- Sets the distance between the inner rings of two taper roller bearings on a vehicle's steering shaft, so that one nut can clamp the whole stack.
- Shaft: 25 mm diameter, steel.
- Bearings: 32005, mounted back to back. Their inner rings' facing sides are nominally 63 mm apart.
- The final length is matched at assembly, until the bearings turn without play.
- Around it: two circlips in the housing, 40.5 mm across inside. The spacer turns with the shaft and must touch neither them nor the rollers' cages.
- Load: allow 10 kN of clamping from the nut.
- Greased and behind a seal; −10 to +40 °C.
- Quantity: 50 a year.

This is a plain sleeve whose one critical size is its length, and that size is finished by fitting. Aluminium 6061-T6 faces quickly and is strong enough: with a 25.2 mm bore and 30 mm outside, the section is 208 mm², so 10 kN gives 48 MPa.

The bore leaves 0.1 mm all round on the shaft. The 2.4 mm wall keeps contact on the inner rings and stays more than 5 mm clear of the circlips. Small chamfers on the outer edges keep burrs off the ring faces.

Aluminium grows more than the steel shaft. Over 63 mm and 20 K the difference is about 0.014 mm, which slightly loosens the bearings in summer; I accept that for a slow steering axis. At −10 °C, 30 K down, the sleeve is about 0.021 mm short instead, and the rollers take over at most 5 kN of the clamping; the bearings' static rating is about 32 kN, so I accept that too. The sleeve is turned from tube, with both ends faced square. It is turned 64 mm long: 63 mm would leave nothing to face off, and 10 kN squeezes it by another 0.04 mm; a sleeve that is too short lets the nut load the rollers. At assembly one end is faced down until the play is just gone with the nut tight. That cuts away the end's chamfer, so its edges are broken again before the sleeve goes back in.

The part in build123d (millimetres):

```python
"""Headset spacer."""

import functools
from build123d import *

BEARING_32005 = (25, 47, 15)
SEAL = (32, 47, 7)
HEAD_LOW = 362
HEAD_TOP = 462
LOWER_BEARING = HEAD_LOW + SEAL[2]
LOWER_SHOULDER, UPPER_BEARING = LOWER_BEARING + BEARING_32005[2], HEAD_TOP - BEARING_32005[2]
FACING = 1  # turned so much over length, and faced down at assembly until the bearings have no play
SPACER_TOP = UPPER_BEARING + FACING
HEADSET_SPACER = [(12.6, LOWER_SHOULDER), (15, LOWER_SHOULDER, 0.3), (15, SPACER_TOP, 0.3), (12.6, SPACER_TOP)]
piece = functools.cache


def chamfered(section):
    """The corners of a section, each chamfer as two points."""
    points = []
    for k, corner in enumerate(section):
        here = Vector(*corner[:2])
        if len(corner) == 2:
            points.append(here)
        else:
            points += [here + (Vector(*section[n % len(section)][:2]) - here).normalized() * corner[2] for n in (k - 1, k + 1)]
    return [(p.X, p.Y) for p in points]


def outline(corners, plane=Plane.XY):
    """A sketch through corners (u, v) or (u, v, fillet radius)."""
    with BuildSketch(plane) as s:
        with BuildLine():
            Polyline([c[:2] for c in corners], close=True)
        make_face()
        for c in corners:
            if len(c) == 3:
                fillet(s.vertices().sort_by_distance((c[0], c[1], 0))[0], c[2])
    return s.sketch


def spin(section, mode=Mode.ADD):
    revolve(outline(chamfered(section), Plane.XZ), Axis.Z, mode=mode)


def turned(section):
    with BuildPart() as p:
        spin(section)
    return p.part


@piece
def make_headset_spacer():
    return turned(HEADSET_SPACER)


result = make_headset_spacer()
```
